This part joins the hip of a small walking robot to the servo lying in its foot. 6,000 are needed a year, one design for both legs. Datum: the ankle axis; y toward the heel, z up, mm.

- Ankle servo: spline 4.8 over 20 teeth, 4.3 at the roots, 3 long, pointing forward from y −12.7, with an M2 thread. The case reaches back to y 13.3, is 12.2 high about the axis, and extends to one side, opposite on the other leg. It rolls ±40° and must go in after the link is on the hip.
- Rear bearing in the foot: 7.8 bore, y 19.1 to 20.4.
- Hip hub: face at z 24.5; spigot 4.4 across, down to z 17, ending in a 6 mm screw flange. A ring of 7.6 bore grips 2.75 of the link below that face, and a lug 2.4 wide reaching 7.2 toward the heel.
- Room: y −17.5 to 19, bearing excepted; above z 16, y ±8.
- Ankle stall torque: 0.30 N m. Dry, indoors.

The link must drive through a small spline and run in two plain bearings without grease, so I mould it in acetal. It is a yoke: a splined plate in front, a 7.6 mm trunnion behind. At stall the spline carries 0.30 / 0.0023 = 130 N, about 11 MPa on the tooth flanks.

The bridge's underside is at z 12.6. With the servo rolled 40°, the case's top under the bridge's edge reaches 6.1 / cos 40° + 4.9 × tan 40° = 12.1, so it clears. The rear plate starts at y 16.5, which leaves 3.2 mm to slide the servo back past its spline.

The stem's bore is 4.6 mm and stops at z 17.3, giving 0.3 mm of end play over the screw's flange. A counterbore from below takes that screw. The trunnion is hollow, about 5.7 mm, so that one slide forms it and the splined socket in line. The yoke is symmetrical side to side and suits either leg.

The part in build123d (millimetres):

```python
"""Leg link."""

import math
from build123d import *

LEG_LENGTH = 30  # hip servo's cap to the ankle axis
SPLINE_D, SPLINE_ROOT, SPLINE_TEETH, SPLINE_LENGTH = 4.8, 4.3, 20, 3
SPLINE_PLAY = 0.06
CAP_GAP = 0.3
SAVER_D = 7.4
SAVER_FACE = 5.5
STEM_D = 9.8
LUG_WIDTH, LUG_REACH, LUG_LEAD = 2.4, 7.2, (0.5, 0.9)
RING_WIDTH = 5.5
RING_PLAY = 0.2
SPIGOT_D = 4.4
SPIGOT_LENGTH = 7.5
SPIGOT_PLAY = 0.2
END_PLAY = 0.3
SAVER_FLANGE = 6
STEM_FLOOR = SPIGOT_LENGTH - END_PLAY
SMALL, BOARD_SCREW, MEDIUM, LARGE = 2, 2.2, 2.3, 2.6
CLEARANCE = {SMALL: 2.3, BOARD_SCREW: 2.6, MEDIUM: 2.6, LARGE: 2.9}
ANKLE_CAP_Y = -12.7
YOKE_FRONT, YOKE_FRONT_INSIDE, YOKE_REAR_INSIDE, YOKE_REAR = -16.8, ANKLE_CAP_Y - CAP_GAP, 16.5, 18.6
YOKE_EYE, YOKE_WIDE, YOKE_WIDE_Z, BRIDGE_WIDE, BRIDGE_UNDER, BRIDGE_TOP = 4.7, 5.7, 8.5, 4.9, 12.6, 15
YOKE_BLEND = 1.4
TRUNNION_D, TRUNNION_BORE, TRUNNION_END = 7.6, 5.2, 21.2


def slope(degrees):
    return math.tan(math.radians(degrees))


def rod(tip, root, d, draft=0):
    """A round boss or core pin, d across at its tip and growing toward its root."""
    run = Vector(root) - Vector(tip)
    plane = Plane(tip, z_dir=run)
    if not draft:
        return Solid.make_cylinder(d / 2, run.length, plane)
    return Solid.make_cone(d / 2, d / 2 + run.length * slope(draft), run.length, plane)


def rib(xs, ys, zs, along, draft=0.6):
    """A rib or core blade. Along its axis the pair is (tip, root); the other pairs hold at the tip."""
    spans, k = [xs, ys, zs], "XYZ".index(along)
    ends = []
    for level, grow in zip(spans[k], (0, abs(spans[k][1] - spans[k][0]) * slope(draft))):
        (a0, a1), (b0, b1) = [(min(s) - grow, max(s) + grow) for s in (spans[(k + 1) % 3], spans[(k + 2) % 3])]
        corners = [(level, a, b) for a, b in ((a0, b0), (a1, b0), (a1, b1), (a0, b1))]
        ends.append(Wire.make_polygon([c[-k:] + c[:-k] for c in corners]))
    return Solid.make_loft(ends, ruled=True)


def spline(z0, z1, play=0):
    """The servo's serrated output."""
    radii = (SPLINE_D + play) / 2, (SPLINE_ROOT + play) / 2
    points = [Vector(radii[k % 2], 0, z0).rotate(Axis.Z, k * 180 / SPLINE_TEETH) for k in range(2 * SPLINE_TEETH)]
    return Solid.extrude(Face(Wire.make_polygon(points)), (0, 0, z1 - z0))


def lug(tip, root):
    """A lug in the ring's gap, toward +x; its tip is tapered to spread the ring."""
    half, (inset, run) = LUG_WIDTH / 2, LUG_LEAD
    knee = tip + math.copysign(run, root - tip)
    side = [(half - inset, tip), (half, knee), (half, root)]
    outline = Wire.make_polygon([(3, y, z) for y, z in (*side, *[(-y, z) for y, z in side[::-1]])])
    return Solid.extrude(Face(outline), (LUG_REACH - 3, 0, 0))


def stem(length):
    """A link's half of the servo saver, standing on the hub's face with its lug toward +x."""
    seat = RING_WIDTH / 2 + RING_PLAY
    with BuildPart() as part:
        Cylinder(SAVER_D / 2, seat, rotation=(0, 0, 180), align=(Align.CENTER, Align.CENTER, Align.MIN))
        chamfer(part.edges().sort_by(Axis.Z)[0], 0.3)
        add(Rot(0, 0, 180) * rod((0, 0, seat), (0, 0, length), STEM_D, 0.6))
        add(lug(0, seat))
        add(rib((3, LUG_REACH), (-LUG_WIDTH / 2, LUG_WIDTH / 2), (seat, length), "Z", 1))
    return part.part


def stem_bore(more=0):
    """The stem's bearing on the hub's spigot, with its lead-in"""
    d = SPIGOT_D + SPIGOT_PLAY + 2 * more
    return rod((0, 0, STEM_FLOOR), (0, 0, 0), d, 0.5).fuse(rod((0, 0, 0.4), (0, 0, 0), d, 45))


LEG_STEM = Pos(0, 0, LEG_LENGTH - SAVER_FACE) * Rot(180, 0, -90)
ANKLE_OUTPUT = Plane((0, ANKLE_CAP_Y, 0), (1, 0, 0), (0, -1, 0)).location


def yoke_bores():
    """The splined socket and the trunnion's bore, in one line."""
    return [ANKLE_OUTPUT * spline(0, SPLINE_LENGTH, SPLINE_PLAY), rod((0, YOKE_FRONT - 1, 0), (0, ANKLE_CAP_Y - 1, 0), CLEARANCE[SMALL]),
            rod((0, YOKE_FRONT_INSIDE - 0.35, 0), (0, ANKLE_CAP_Y + 0.1, 0), SPLINE_ROOT - 0.1, 33),
            rod((0, ANKLE_CAP_Y + 0.1, 0), (0, TRUNNION_END + 12, 0), TRUNNION_BORE, 0.5)]


def yoke_gap():
    """The room for the servo between the yoke's plates."""
    close = (BRIDGE_UNDER + YOKE_EYE) * slope(0.6)
    with BuildPart() as gap:
        with BuildSketch(Plane.YZ) as outline:
            Polygon((YOKE_FRONT_INSIDE - 0.06, -YOKE_EYE - 1), (YOKE_REAR_INSIDE + 0.06, -YOKE_EYE - 1),
                    (YOKE_REAR_INSIDE + 0.05 - close, BRIDGE_UNDER), (YOKE_FRONT_INSIDE - 0.05 + close, BRIDGE_UNDER), align=None)
            fillet(outline.vertices().group_by(Axis.Y)[-1], 1)
        extrude(amount=10, both=True)
    return gap.part


def leg_counterbore():
    """Room for the hip screw's flange"""
    return LEG_STEM * rod((0, 0, STEM_FLOOR), (0, 0, LEG_LENGTH - SAVER_FACE - BRIDGE_UNDER + 1), SAVER_FLANGE + 0.4, 1)


lean = lambda z: abs(z - YOKE_WIDE_Z) * slope(0.6)
with BuildPart() as link:
    with BuildSketch(Plane.XZ) as drop:
        Polygon((-YOKE_EYE, 0), (YOKE_EYE, 0), (YOKE_WIDE, YOKE_WIDE_Z), (BRIDGE_WIDE, BRIDGE_UNDER), (BRIDGE_WIDE - 0.1, BRIDGE_TOP),
                (0.1 - BRIDGE_WIDE, BRIDGE_TOP), (-BRIDGE_WIDE, BRIDGE_UNDER), (-YOKE_WIDE, YOKE_WIDE_Z), align=None)
        Circle(YOKE_EYE)
        fillet(drop.vertices().group_by(Axis.Y)[-1], YOKE_BLEND + 0.1)
    extrude(amount=-YOKE_REAR - 1)
    extrude(drop.sketch, amount=-YOKE_FRONT + 0.05)
    fillet(link.faces().sort_by(Axis.Y)[0].edges(), YOKE_BLEND)
    with BuildSketch(Plane.YZ) as side:
        low, high = -YOKE_EYE - 0.5, BRIDGE_TOP + 0.1
        Polygon((YOKE_FRONT + lean(low), low), (YOKE_REAR - lean(low), low), (YOKE_REAR, YOKE_WIDE_Z),
                (YOKE_REAR - lean(high), high), (YOKE_FRONT + lean(high), high), (YOKE_FRONT, YOKE_WIDE_Z), align=None)
        fillet(side.vertices().group_by(Axis.Y)[-1], 3.5)
    extrude(amount=10, both=True, mode=Mode.INTERSECT)
    add(yoke_gap(), mode=Mode.SUBTRACT)
    add(rod((0, YOKE_REAR - 1, 0), (0, TRUNNION_END, 0), TRUNNION_D))
    add(LEG_STEM * stem(LEG_LENGTH - SAVER_FACE - BRIDGE_UNDER))
    add(LEG_STEM * stem_bore(), mode=Mode.SUBTRACT)
    add(leg_counterbore(), mode=Mode.SUBTRACT)
    add(yoke_bores(), mode=Mode.SUBTRACT)

result = link.part
```
